This is the corner post of a framed station with clear panes that straddles a conveyor. Four posts stand on the floor.

From the floor, 60 mm square rails butt on the post at centre heights of 1,300, 1,770 and 2,240 mm, and the top rail finishes flush with the post. At 1,770 and 2,240 mm, cross members of the same tube butt on the neighbouring side. An anchor tab joins it at the floor. The conveyor's side face is 70 mm from the post's axis, and must stay at least 20 mm clear.

Someone may lean on the frame: take 300 N sideways at 1,770 mm, all on one post. Quantity: 80 a year.

Members arrive on two neighbouring sides, so a square section gives each a flat face to weld on. I choose 60 x 60 x 3 tube in S235, as wide as the rails, so that the outer faces are flush for the panes.

Half the width is 30 mm, which leaves 40 mm to the conveyor. The top rail's centre at 2,240 plus half its height gives a length of 2,270 mm.

If one post takes the whole push as a cantilever, the moment is 300 x 1.77 = 531 N m. On about 11,700 mm³ that is 45 MPa, and the welded cross members relieve it further.

The post is sawn square at both ends and has no holes. It is painted after welding.

The model, in build123d:

```python
"""Station post."""

import math
from collections import namedtuple
from build123d import *

UP = (0, 0, 1)


def lathe_body(profile, at=(0, 0, 0), way=UP):
    """The solid that an (r, z) outline sweeps about z."""
    face = Face(Wire.make_polygon([(r, 0, z) for r, z in profile]))
    return Solid.revolve(face, 360, Axis.Z).moved(Plane(at, z_dir=way).location)


def bore(at, out, d, depth, lead=0, above=0):
    """A hole whose mouth is at `at` and looks toward `out`."""
    mouth = [(d / 2, -lead), (d / 2 + lead, 0)] if lead else [(d / 2, 0)]
    return lathe_body([(0, -depth), (d / 2, -depth), *mouth, *([(d / 2 + lead, above)] if above else []), (0, above)], at, out)


def cut(*tools):
    add(list(tools), mode=Mode.SUBTRACT)


Tube = namedtuple("Tube", "w h wall length mitre holes", defaults=(0, ()))  # holes: (place, way out, diameter, depth, tapped)
FRAME_TUBE = 60
STATION_HIGH = 2270
STATION_POST = Tube(FRAME_TUBE, FRAME_TUBE, 3, STATION_HIGH)


def corner_radius(sizes):
    return 2 * sizes.wall


sizes = STATION_POST

over = sizes.w * bool(sizes.mitre)
with BuildPart() as part:
    with BuildSketch(Plane.XY.offset(-over)):
        RectangleRounded(sizes.w, sizes.h, corner_radius(sizes))
        RectangleRounded(sizes.w - 2 * sizes.wall, sizes.h - 2 * sizes.wall, corner_radius(sizes) - sizes.wall, mode=Mode.SUBTRACT)
    extrude(amount=sizes.length + 2 * over)
    if sizes.mitre:
        lean = math.tan(math.radians(sizes.mitre))
        split(bisect_by=Plane((0, 0, 0), z_dir=(-lean, 0, 1)))
        split(bisect_by=Plane((0, 0, sizes.length), z_dir=(-lean, 0, -1)))
    if sizes.holes:
        cut(*[bore(at, out, d, depth + 0.5, 0, 1) for at, out, d, depth, _ in sizes.holes])

result = part.part
```
